This piece closes the front of a toy quadcopter's belly and carries its cameras. Datum: x aft, y from the centreline, z up; the table is at z -2.3.
- Body: 31.2 wide, with 1.6 mm bevels down to a flat underside 28 wide at z 4.2; front edge x -34. Pegs 1.5 mm at (6.3, ±13), down to z 2.2. Screw boss at x 13.5, face z 3.1.
- Nose camera housing: 4 mm trunnions on a cross axis at x -51.5, z 17.5, each with a 4 x 1 O-ring at y ±10.65, to be squeezed by a fifth. Housing 19.6 wide, 15 high and 14 deep, centred on the axis. It must stop when it looks straight down.
- The body supplies the bearings' upper halves, y ±10.2 to ±12.6, with screws at (-46, ±14.7).
- Video board: underside z 2.6, 0.8 thick, x -32.2 to 8, 24 wide as far as x 3 and 20.8 wide from x 4.6; 1.6 mm holes at (-29.5, -9.8) and (1.2, 9.8); a window 7.4 mm square for the lower camera. Studs on the body at (-25, ±10.4) and (-3, ±10.4), down to z 3.45, keep the board down.
- Lower camera: 7 mm square, 5.5 mm barrel at x -19.2, shoulder z 2.5, barrel's end z 1.1. A rib of the body at z 5.5 keeps it down.
- A 9 mm ribbon leaves in front, an aerial wire behind.
- Screws: 1.4 mm. 300,000 a year.

One ABS moulding does both jobs, so the cameras can be fitted and plugged in before the cover goes on the body. It is a shallow tray with 1 mm walls. Its rim meets the belly in front and behind; along the sides it lies under the body's bevels and leaves a slit, about 0.2 mm high inside and 1.3 outside.

Two cheeks, 2.4 mm thick at the top and 2.0 at the tray, reach forward and up to the tilt axis. Each ends in half a bearing. The seat for the O-ring is 5.6 mm across: 4 + 2 x 0.8, which squeezes the 1 mm cord by a fifth when the screws close it. Nibs on the cheeks stop the housing as it reaches straight down. The mould's parting line climbs the cheeks' upper edges, so the half-bearings need no slide. Above each nib, though, the upper mould half shapes the cheek's inner face, and there the cheek's own draft would lean 0.07 mm the wrong way. That strip is therefore thicker, by 0.05 mm at the top and 0.2 at the nib, and leans 0.07 mm the right way. The 0.05 gives it a clear edge where the mould halves meet, and the housing still passes it with 0.27 mm to spare.

The rear is held by 1.7 mm holes over the body's pegs and a tab with one screw. Two 1.4 mm pegs and four rests carry the video board. A boss round the lower lens reaches z 0.7, ahead of the glass and 3 mm off the table. Slots let out the board's heat, and notches in the rim pass ribbon and aerial.

The part in build123d (millimetres):

```python
"""Belly cover."""

import math
from build123d import *

SLOPE = math.tan(math.radians(0.75))  # draft
CLEAR = 1.6
BELLY_Z = 4.2
TUB_FRONT = -34.0
COVER_Z, COVER_WALL, COVER_REAR, COVER_HALF, LENS_BOSS_Z = 1.5, 1.0, 9.4, 15.2, 0.7
COVER_NOTCHES, NOTCH_SIZE = (-19.0, -6.3), (6.5, 1.9)
LENS_X, COVER_SCREW, COVER_PEG = -19.2, 13.5, (6.3, 13.0)
TAB_Z = 1.9
TAB_T = 1.2
TILT_X = -51.5
TILT_Z = 17.5
CAMERA = (14.0, 19.6, 15.0)
BARREL_D = 5.5
TRUNNION_D = 4.0
TILT_CORD = 1.0
TILT_RING_Y = 10.65
SQUEEZE = 0.2
CHEEK = (10.2, 12.6)
CHEEK_SCREW = (-46.0, 14.7)
RIBBON_W = 9.0
BOARD_T = 0.8
VIDEO_Z = 2.6
VIDEO_PEGS = [(-29.5, -9.8), (1.2, 9.8)]
SIDES = (-1, 1)
CUT = Mode.SUBTRACT


def both(half):
    """A whole outline from its right half."""
    return [*half, *((p[0], -p[1], *p[2:]) for p in half[::-1] if p[1])]


def mirrored(points):
    """Each point on both sides."""
    return [(x, s * y) for x, y in points for s in SIDES]


def rect(x0, x1, y0, y1, r=0):
    return [(x0, y0, r), (x1, y0, r), (x1, y1, r), (x0, y1, r)]


def oval(x, y, length, width):
    return rect(x - length / 2, x + length / 2, y - width / 2, y + width / 2, 0.47 * min(length, width))


def outline(points, z=0.0, inset=0.0):
    """A closed wire through corners (x, y, radius), moved in by inset."""
    p = [Vector(q[0], q[1], z) for q in points]
    hand = math.copysign(1, sum(p[k - 1].cross(p[k]).Z for k in range(len(p))))
    ends = []
    for k, q in enumerate(points):
        a, b = (p[k] - p[k - 1]).normalized(), (p[(k + 1) % len(p)] - p[k]).normalized()
        turn = math.atan2(a.cross(b).Z, a.dot(b))
        left = Vector(-a.Y - b.Y, a.X + b.X).normalized()
        corner = p[k] + left * (hand * inset / math.cos(turn / 2))
        if len(q) > 2 and q[2]:
            r = max(q[2] - inset * hand * math.copysign(1, turn), 0.2)
            run = r * abs(math.tan(turn / 2))
            ends.append((corner - a * run, corner + left * math.copysign(r / math.cos(turn / 2) - r, turn), corner + b * run))
        else:
            ends.append((corner,))
    edges = []
    for last, this in zip(ends[-1:] + ends, ends):
        edges.append(Edge.make_line(last[-1], this[0]))
        if len(this) == 3:
            edges.append(Edge.make_three_point_arc(*this))
    return Wire(edges)


def prism(points, z0, z1, inset=0.0, true_at=None, slope=SLOPE):
    """An outline drawn from z0 to z1, narrowing by the draft; it has its size at z0 or at true_at."""
    at, way = z0 if true_at is None else true_at, math.copysign(slope, z1 - z0)
    return Solid.make_loft([outline(points, z, inset + way * (z - at)) for z in (z0, z1)], ruled=True)


def plate(points, z0, z1, inset=0.0):
    return Solid.extrude(Face(outline(points, z0, inset)), (0, 0, z1 - z0))


def across(points, y0, y1, inset=0.0, skew=0.0):
    """An outline in x and z, drawn along y."""
    return Solid.extrude(Face(outline(points, -y0, inset)).rotate(Axis.X, 90), (skew * (y1 - y0), y1 - y0, 0))


def rod(x, y, z0, z1, d):
    return Solid.make_cylinder(d / 2, abs(z1 - z0), Plane((x, y, min(z0, z1))))


def taper(x, y, z0, z1, d, d1=None):
    """A boss or cored hole, d across at z0, narrowing by the draft or to d1."""
    d1 = d - 2 * SLOPE * abs(z1 - z0) if d1 is None else d1
    return Solid.make_cone(d / 2, d1 / 2, abs(z1 - z0), Plane((x, y, z0), x_dir=(1, 0, 0), z_dir=(0, 0, z1 - z0)))


def trunnion_seat():
    """The two halves are screwed shut on an O-ring round each trunnion; its friction keeps the tilt."""
    step = TILT_RING_Y + 0.6
    return Pos(TILT_X, 0, TILT_Z) * Rot(90, 0, 0) * (rod(0, 0, -13, 13, TRUNNION_D + 0.2) + rod(0, 0, -step, step, TRUNNION_D + 2 * TILT_CORD * (1 - SQUEEZE)))


def cover_skin(inset=0.0):
    top = BELLY_Z + 1
    plan = lambda grow: rect(TUB_FRONT, COVER_REAR + grow, -COVER_HALF - grow / 20, COVER_HALF + grow / 20, 1.2)
    return Solid.make_loft([outline(plan(0), COVER_Z + inset, inset + 0.05), outline(plan(2), top + inset, inset)], ruled=True)


def cover_notches():
    """For the ribbon at the front and the aerial at the rear."""
    return [plate(rect(TUB_FRONT - 2, TUB_FRONT + 2, -RIBBON_W / 2 - 0.4, RIBBON_W / 2 + 0.4), BELLY_Z - 1.1, 10), plate(rect(8.5, 12, -11.9, -9.9), BELLY_Z - 0.9, 10)]


def edge_windows():
    length, width = NOTCH_SIZE
    return [prism(rect(x - length / 2, x + length / 2, s * (COVER_HALF - width), s * (COVER_HALF + 1)), 0, BELLY_Z - COVER_WALL) for x in COVER_NOTCHES for s in SIDES]


CHEEK_TOP = [(TILT_X - 4, TILT_Z), (TILT_X + 8, TILT_Z), (TUB_FRONT - 0.6, 7), (TUB_FRONT - 0.3, BELLY_Z)]

with BuildPart() as cover:
    add(cover_skin())
    add(cover_skin(COVER_WALL), mode=CUT)
    add(plate(rect(-40, 20, -20, 20), BELLY_Z, 10), mode=CUT)
    add(cover_notches(), mode=CUT)
    # Ribbed panel, lens boss and vents
    for k in range(-3, 3):
        runs = [(-30.5, 6)] if k in (-3, 2) else [(-30.5, LENS_X - 5.5), (LENS_X + 5.5, 6)]
        add([plate(oval((a + b) / 2, (k + 0.5) * 2.8, b - a, 1.4), COVER_Z - 0.65, COVER_Z + 0.1) for a, b in runs])
    add([plate(oval(x, s * 5.6, 5, 1.1), 0, 3) for x in (-24.5, -13.7, -5.8, 2) for s in SIDES], mode=CUT)
    add([plate(oval(-26.7 + 7.7 * k, s * 11.5, 4.6, 1.3), 0, 3) for k in range(4) for s in SIDES], mode=CUT)
    add([taper(LENS_X, 0, COVER_Z + 0.1, LENS_BOSS_Z, 9.6, 8.8), *(rod(LENS_X, s * 4.7, COVER_Z + 0.1, LENS_BOSS_Z + 0.3, 2.4) for s in SIDES)])
    add([rod(LENS_X, 0, 0, 3, BARREL_D + 0.15), taper(LENS_X, 0, LENS_BOSS_Z, LENS_BOSS_Z + 0.4, 7.2, 6.8), *edge_windows()], mode=CUT)
    # Tab, peg holes, and the video board's pegs and rests
    add(plate(both([(COVER_REAR + 0.1, 2.6), (COVER_SCREW + 2.6, 2.6, 2.5)]), TAB_Z, TAB_Z + TAB_T))
    add(plate(rect(COVER_REAR + 0.2, COVER_SCREW - 2.1, -2.6, 2.6), TAB_Z, BELLY_Z) - cover_skin(COVER_WALL))
    add([rod(x, y, COVER_Z + 0.1, BELLY_Z - 0.3, 4.0) for x, y in mirrored([COVER_PEG])])
    add([rod(x, y, 0, 5, 1.7) for x, y in mirrored([COVER_PEG])] + [rod(COVER_SCREW, 0, 0, 5, CLEAR)], mode=CUT)
    for x, y in VIDEO_PEGS:
        add([rod(x, y, COVER_Z + 0.5, VIDEO_Z + BOARD_T + 0.6, 1.4), rod(x, y, COVER_Z + 0.5, VIDEO_Z, 2.6), rod(x, -y, COVER_Z + 0.5, VIDEO_Z, 2.0)])
    # Cheeks, with the screw ears and the nibs that stop the camera once it looks straight down
    side = [*CHEEK_TOP, (TUB_FRONT + 0.5, BELLY_Z), (TUB_FRONT + 0.5, COVER_Z), (TUB_FRONT - 2.5, COVER_Z), (TILT_X + 7.5, TILT_Z - 8), (TILT_X + 4.5, TILT_Z - 4), (TILT_X - 4, TILT_Z - 4, 3)]
    for s in SIDES:
        add(across(side, s * 9, s * 14) & prism(rect(-60, -30, s * CHEEK[0], s * CHEEK[1]), TILT_Z, 0))
        add(plate(rect(CHEEK_SCREW[0] - 2.1, CHEEK_SCREW[0] + 2.1, s * (CHEEK[1] - 1), s * (CHEEK_SCREW[1] + 2.1), 1.2), TILT_Z - 1.5, TILT_Z))
        add(rod(CHEEK_SCREW[0], s * CHEEK_SCREW[1], 10, 20, CLEAR), mode=CUT)
        nib = rect(TILT_X + CAMERA[2] / 2 - 0.05, TILT_X + 9, s * 6.2, s * (CHEEK[0] + 0.5))
        add(plate(nib, TILT_Z - 7, TILT_Z - 5.7))
        # Above the nib the upper mould half shapes the cheek's inner face, so its draft is turned round
        add(across(side, s * 9, s * 14) & prism(rect(-60, -30, s * (CHEEK[0] - 0.05), s * (CHEEK[0] + 1)), TILT_Z - 6, TILT_Z, true_at=TILT_Z) & plate(nib, 10, 20))
    add(trunnion_seat(), mode=CUT)

result = cover.part
```
